At the rear of a tunnel survey trolley, crews clamp a marker lamp or survey target of their own, up to 1 kg, with clamps made for 25 mm tube. The upright for it stands in a socket of 25.5 mm diameter and 17 mm depth in the base plate, where one M6 set screw grips it 10 mm below the plate's top, and a bought plug for tubes with 1 to 2.5 mm walls closes the other end. Clamping must be possible 500 mm above the plate, and someone may push the top sideways with 50 N. It stays outdoors and in wet tunnels; 20 a year.

The clamps and the socket fix the outside at 25 mm, so only wall, length and material are open.

At 559 mm long, 17 in the socket, the tube stands 542 mm above the plate and leaves room for a clamp's width at 500. A push of 50 N at the top bends it with 27 N m at the socket's mouth. With a 2 mm wall the section modulus is 770 mm³, so the stress is 35 MPa, far below what 6063-T6 bears.

A 1 mm wall would carry the bending too, but the set screw presses on one spot and would dent it. Two millimetres also suits the end plug.

It is stock tube, sawn to length and powder-coated, with no holes: the set screw grips plain tube, so the pole can be turned or replaced without lining anything up.

CAD program (CadQuery, mm):

```python
"""Pole. It stands along z, with z = 0 at its foot on the socket's floor, 17 mm below the base plate's top.
TROUGH_Z, BASE_FOOT, POLE_FOOT and POLE_TOP are heights above the ground under the trolley; they only give the length."""

import cadquery as cq

DECK_FOAM = (4, 3)
TROUGH_Z = 322
BASE_FOOT = TROUGH_Z + DECK_FOAM[1]
POLE_D = 25
POLE_WALL = 2
POLE_TOP = 887

POLE_FOOT = BASE_FOOT + 3

result = (
    cq.Workplane("XY")
    .circle(POLE_D / 2)
    .circle(POLE_D / 2 - POLE_WALL)
    .extrude(POLE_TOP - POLE_FOOT)
)
```
